A ball-shaped camera, about 0.4 kg, hangs between two sides of this piece and tilts in it, from 30° up to 90° down. Origin at the ball's centre, x sideways.

The ball's radius is 58 mm, with flat sides at x = ±45; a 48 mm lens snout reaches 67 mm forward. The roll motor's turning face is 72 mm from the origin on an axis that rises aft at 45°: 40 mm across, three M2.5 threads on a 20 mm circle. The tilt motor sits inside the ball and shows its turning face at x = 46.2, with the same threads. On the other side a 6 mm ground pin, 22 mm long, is bonded in and reaches inward to x = -40, into the ball's bearing.

Leads come through the roll motor's 6 mm shaft and go on into the tilt motor's. A fixed lug stops roll at 45° by meeting flats 10 mm either side of the piece's mid-plane, 21 to 26 mm from the roll axis. Rain; 120 a year.

The piece has to reach round the ball without crossing the lens's view. The roll axis points directly away from the line midway between ahead and straight down, so a band in the plane of that axis has its crown 135° from the lens both when it looks ahead and when it looks down.

The band is 6 mm thick, with an inner radius of 61 mm, which clears the ball by 3 mm. It is 20 mm wide, so its sides are the flats that the roll lug meets.

It ends in two round cheeks, 72 mm across, which carry on the ball's shape and leave 1.2 mm to its flat sides. They are hollow round a central boss, to save weight. One boss takes the tilt motor's three screws through 8 mm of nylon; the other has a 6.1 mm hole for the pin, with room for adhesive. Powder printing holds only about 0.3 mm either way, so this hole is cleared with a 6.1 mm drill or reamer before the pin is bonded.

A groove 4 mm wide inside the band leads the cables from one shaft to the other. These curves and hollows, at 120 a year, suit powder printing in PA12.

The model, in CadQuery:

```python
"""Camera yoke."""

import math
import cadquery as cq

CLEAR = {2.5: 2.9, 3: 3.4, 4: 4.5, 5: 5.5}
BALL_SIDE = 45
CHEEK_GAP, CHEEK_X, CHEEK_D, CHEEK_FLAT_D = 1.2, 62, 72, 44
YOKE_IN, YOKE_OUT, YOKE_W = 61, 67, 20
ROLL_SLOPE, ROLL_AT, ARM_PAD = 45, 72, 6
GIMBAL_D = 40
GIMBAL_BORE = 6
GIMBAL_ROTOR_R = 10
GIMBAL_ANGLES = (90, 210, 330)
AXLE_D = 6


def polar(radius, angles):
    return [(radius * math.cos(math.radians(a)), radius * math.sin(math.radians(a))) for a in angles]


TILT_FACE = BALL_SIDE + CHEEK_GAP
ROTOR_SCREWS = polar(GIMBAL_ROTOR_R, GIMBAL_ANGLES)
TILT_SCREWS = [(-x, -y) for x, y in ROTOR_SCREWS]

CHEEK_PAD, YOKE_SEAT_D = 8, 5.2

cheek = (
    cq.Workplane("XY")
    .moveTo(TILT_FACE, CHEEK_D / 2)
    .lineTo(TILT_FACE, 0)
    .lineTo(CHEEK_X, 0)
    .lineTo(CHEEK_X, CHEEK_FLAT_D / 2)
    .radiusArc((TILT_FACE, CHEEK_D / 2), -26)
    .close()
    .revolve(360, (0, 0, 0), (1, 0, 0))
)
# the cheeks are hollow round a boss
hollow = (
    cq.Workplane("XY")
    .polyline([(TILT_FACE, 15), (CHEEK_X - 3, 15), (CHEEK_X - 3, 21), (TILT_FACE + 6, 29.5), (TILT_FACE, 32.5)])
    .close()
    .revolve(360, (0, 0, 0), (1, 0, 0))
)

# z is the roll axis until the finished yoke is tipped
yoke = (
    cq.Workplane("XZ")
    .circle(YOKE_OUT)
    .circle(YOKE_IN)
    .extrude(YOKE_W / 2, both=True)
    .intersect(
        cq.Workplane("XY", origin=(0, 0, 18)).box(2 * CHEEK_X - 2, YOKE_W + 2, YOKE_OUT, centered=(True, True, False))
    )
)
pad = cq.Workplane("XY", origin=(0, 0, ROLL_AT)).circle(GIMBAL_D / 2).extrude(-(ARM_PAD + 2))
yoke = yoke.union(pad).union(cheek).union(cheek.mirror("YZ"))
yoke = yoke.cut(hollow).cut(hollow.mirror("YZ"))

# cable groove, down to the tilt motor's shaft
groove = (
    cq.Workplane("XZ")
    .circle(YOKE_IN + 3.2)
    .extrude(2, both=True)
    .intersect(cq.Workplane("XY").box(TILT_FACE + 10, 6, YOKE_OUT, centered=(False, True, False)))
)
yoke = yoke.cut(groove)

# roll motor's screws, shaft and screw seats
roll_face = cq.Workplane("XY", origin=(0, 0, ROLL_AT))
roll_seat = cq.Workplane("XY", origin=(0, 0, ROLL_AT - ARM_PAD))
yoke = (
    yoke.cut(roll_face.pushPoints(ROTOR_SCREWS).circle(CLEAR[2.5] / 2).extrude(-14))
    .cut(roll_face.circle((GIMBAL_BORE + 1) / 2).extrude(-14))
    .cut(roll_seat.pushPoints(ROTOR_SCREWS).circle(YOKE_SEAT_D / 2).extrude(-10))
)
x, y = ROTOR_SCREWS[2]
# the seat beside the cable groove opens into it
yoke = yoke.cut(roll_seat.center(x, y / 2).rect(YOKE_SEAT_D, abs(y)).extrude(-10))

# tilt motor's screws, shaft and screw seats
tilt_face = cq.Workplane("YZ", origin=(TILT_FACE, 0, 0))
tilt_seat = cq.Workplane("YZ", origin=(TILT_FACE + CHEEK_PAD, 0, 0))
yoke = (
    yoke.cut(tilt_face.pushPoints(TILT_SCREWS).circle(CLEAR[2.5] / 2).extrude(CHEEK_PAD + 2))
    .cut(tilt_face.circle((GIMBAL_BORE + 1) / 2).extrude(CHEEK_PAD + 2))
    .cut(tilt_seat.pushPoints(TILT_SCREWS).circle(YOKE_SEAT_D / 2).extrude(12))
)

axle = cq.Workplane("YZ", origin=(-CHEEK_X, 0, 0)).circle((AXLE_D + 0.1) / 2).extrude(20)
yoke = yoke.cut(axle)

# the roll axis rises aft
result = yoke.rotate((0, 0, 0), (1, 0, 0), -ROLL_SLOPE)
```
